This panel closes the front of a humanoid robot's torso and shows a lit letter on the chest.

Datum: the torso's midline and its waist axis (z = 0, up); x forward; mm.
- The torso shell's front edge is at x = 32. Its side walls have inner faces at y = ±89.5, with an M3 screw from outside at x = 24, z = 123.
- The top deck's underside is at z = 207, with M3 screws from above at x = 24, y = ±42.
- A lamp board, 68 × 74, is centred at z = 141 with its face at x = 28.5. It has fixing holes for M3 at y = ±29, 32 above and below its middle. Twenty 5 mm LEDs, 8.6 tall, must show through; their positions come with the board.
- Warm air from a 12 W computer behind must get out.
- The panel must come off without opening the rest of the torso.
- Two are needed a year.

A flat shield with four tabs is enough. I cut it from 1.5 mm 5052-H32 and fold the tabs back at 1.5 mm inside radius: one to each side wall and two under the deck. Each tab holds a clinch nut, so four screws from outside free the panel.

Its outer face is at x = 34, which leaves 0.5 mm between the sheet and the shell's edge. Twenty holes of 5.2 mm let the LEDs stand about 3 mm proud. The board hangs on four flush studs in 3 mm holes, so no screw heads show round the letter.

The air leaves through three slanted notches, 7 mm high, in each side edge, clear of the lamp board. The outline is 178 mm wide at the top and tapers in a curve to a rounded point at z = 14, below the shell's floor.

The part in build123d (millimetres):

```python
"""Chest plate. Drawn lying on its face: x is the robot's right, y is up."""

import math
from collections import namedtuple
from build123d import *

THIN = 1.5
CLINCH_HOLE = 4.2  # for self-clinching nuts and standoffs, M2.5 and M3
TAB, TAB_WIDTH, TAB_HOLE = 16, 14, 10  # a folded tab that carries a clinch nut
TORSO_HALF = 91
TORSO_TOP = 207
WALL = TORSO_HALF - THIN  # the inside of the side walls
PANEL_HALF = WALL - 2 * THIN  # where a panel's side tabs begin to fold
CHEST_TOP = 202
CHEST_HALF = 89
CHEST_EDGE = [(0, 13, 2.5), (42, 53, 60), (77, 95, 60), (PANEL_HALF, 113)]
CHEST_SLOTS, CHEST_SLOT_HEIGHT, CHEST_SLOT_SLANT = [(76, 138), (68, 154), (59, 171)], 7, 6
CHEST_NOTCH, CHEST_TOP_TAB, CHEST_SIDE_TAB = (22, 189), 42, 123
LED_HOLE = 5.2
LED_APEX, LED_SLANT, LED_STEP, LED_STAGGER = (3, 162), 26, 4.3, 5.4
LED_SHORT_LEG, LED_SHORT_SLANT, LED_SHORT_STEP, LED_BAR = (10, 143), 24, 7, [(-4.5, 127.5), (2.5, 128.5)]
STUD = 3
EMBLEM_Z = 141
EMBLEM_HOLES = [(x, y) for x in (-29, 29) for y in (-32, 32)]
LEDS = [
    *[tuple(Vector(LED_APEX) + Vector((i % 2 - 0.5) * LED_STAGGER, -i * LED_STEP).rotate(Axis.Z, -LED_SLANT))[:2] for i in range(13)],
    *LED_BAR,
    *[tuple(Vector(LED_SHORT_LEG) + Vector(0, -i * LED_SHORT_STEP).rotate(Axis.Z, LED_SHORT_SLANT))[:2] for i in range(5)],
]
Hub = namedtuple("Hub", "x y r")  # a corner of an outline that wraps round this circle


def belt(rings):
    """The straight runs of a belt round (centre, radius) rings; a ring with a positive radius lies on its left."""
    runs = []
    for (p, r), (q, s) in zip(rings, rings[1:] + rings):
        heading = math.atan2((q - p).Y, (q - p).X) + math.asin((r - s) / (q - p).length)
        right = Vector(math.sin(heading), -math.cos(heading))
        runs.append((p + right * r, q + right * s))
    return runs


def outline(*corners, mode=Mode.ADD):
    """A face through corners (x, y), (x, y, fillet radius) or Hub."""
    points = [Vector(c[0], c[1]) for c in corners]
    sense = math.copysign(1, sum(p.cross(q).Z for p, q in zip(points, points[1:] + points)))
    rings = [(p, sense * c.r if isinstance(c, Hub) else 0) for p, c in zip(points, corners)]
    ways = [(end - start).normalized() for start, end in belt(rings)]
    for i, c in enumerate(corners):
        if len(c) > 2 and c[2] and not isinstance(c, Hub):
            a, b = ways[i - 1], ways[i]
            rings[i] = (points[i] + (b - a).normalized() * (2 * c[2] / (a + b).length), math.copysign(c[2], a.cross(b).Z))
    runs = belt(rings)
    with BuildLine() as edge:
        for (start, end), (following, _) in zip(runs, runs[1:] + runs):
            Line(start, end)
            if (following - end).length > 1e-6:
                TangentArc(end, following, tangent=end - start)
    make_face(edge.edges(), mode=mode)


def both_sides(*half, about="x"):
    """Half of a symmetric outline, and its mirror image about that axis on the way back."""
    across = 1 if about == "x" else 0
    flipped = [(Hub._make if isinstance(c, Hub) else tuple)(-v if i == across else v for i, v in enumerate(c)) for c in half if c[across]]
    return [*half, *flipped[::-1]]


def holes(d, spots):
    with Locations(*spots):
        Circle(d / 2, mode=Mode.SUBTRACT)


def fold(wall, a, b, angle, t, r=None):
    """The bend along a wall's edge from a to b, with the wall on the left; a positive angle folds toward the wall's +z.
    Gives the plane of the next wall: its origin is the middle of the bend's far edge, and y points away from the bend."""
    a, b, r = wall.from_local_coords(a), wall.from_local_coords(b), r or t
    middle, along = (a + b) / 2, (b - a).normalized()
    hinge = Axis(middle + wall.z_dir * (t + r if angle > 0 else -r), along * -math.copysign(1, angle))
    with BuildSketch(Plane(middle + wall.z_dir * (t / 2), x_dir=along, z_dir=along.cross(wall.z_dir))) as section:
        Rectangle((b - a).length, t)
    revolve(section.sketch, hinge, abs(angle))
    turn = Axis((0, 0, 0), hinge.direction)
    return Plane(hinge.position + (middle - hinge.position).rotate(turn, abs(angle)), x_dir=-along, z_dir=wall.z_dir.rotate(turn, abs(angle)))


def tab(wall, a, b, angle=90, hole=CLINCH_HOLE, along=(0,)):
    """A folded tab of thin sheet with its holes."""
    half = math.dist(a, b) / 2
    with BuildSketch(fold(wall, a, b, angle, THIN)) as face:
        outline((-half, 0), (half, 0), (half, TAB - 2 * THIN, 2), (-half, TAB - 2 * THIN, 2))
        holes(hole, [(x, TAB_HOLE - 2 * THIN) for x in along])
    extrude(face.sketch, THIN)


vents = [c for y, z in CHEST_SLOTS for c in ((CHEST_HALF if z > CHEST_SLOTS[0][1] else PANEL_HALF, z, 1), (y, z, 0.5), (y + CHEST_SLOT_SLANT, z + CHEST_SLOT_HEIGHT, 1), (CHEST_HALF, z + CHEST_SLOT_HEIGHT, 1))]
inner, outer, top = CHEST_TOP_TAB - TAB_WIDTH / 2, CHEST_TOP_TAB + TAB_WIDTH / 2, TORSO_TOP - 2 * THIN
with BuildPart() as part:
    with BuildSketch():
        outline(*both_sides(*CHEST_EDGE, *vents, (CHEST_HALF, CHEST_TOP, 2), (outer, CHEST_TOP, 0.9), (outer, top), (inner, top), (inner, CHEST_TOP - 2), (*CHEST_NOTCH, 2), about="y"))
        holes(LED_HOLE, [(-y, z) for y, z in LEDS])
        holes(STUD, [(x, EMBLEM_Z + z) for x, z in EMBLEM_HOLES])
    extrude(amount=THIN)
    low, high = CHEST_SIDE_TAB - TAB_WIDTH / 2 + 1, CHEST_SIDE_TAB + TAB_WIDTH / 2 - 1
    for a, b in (((outer, top), (inner, top)), ((-inner, top), (-outer, top)), ((PANEL_HALF, low), (PANEL_HALF, high)), ((-PANEL_HALF, high), (-PANEL_HALF, low))):
        tab(Plane.XY, a, b)

result = part.part
```
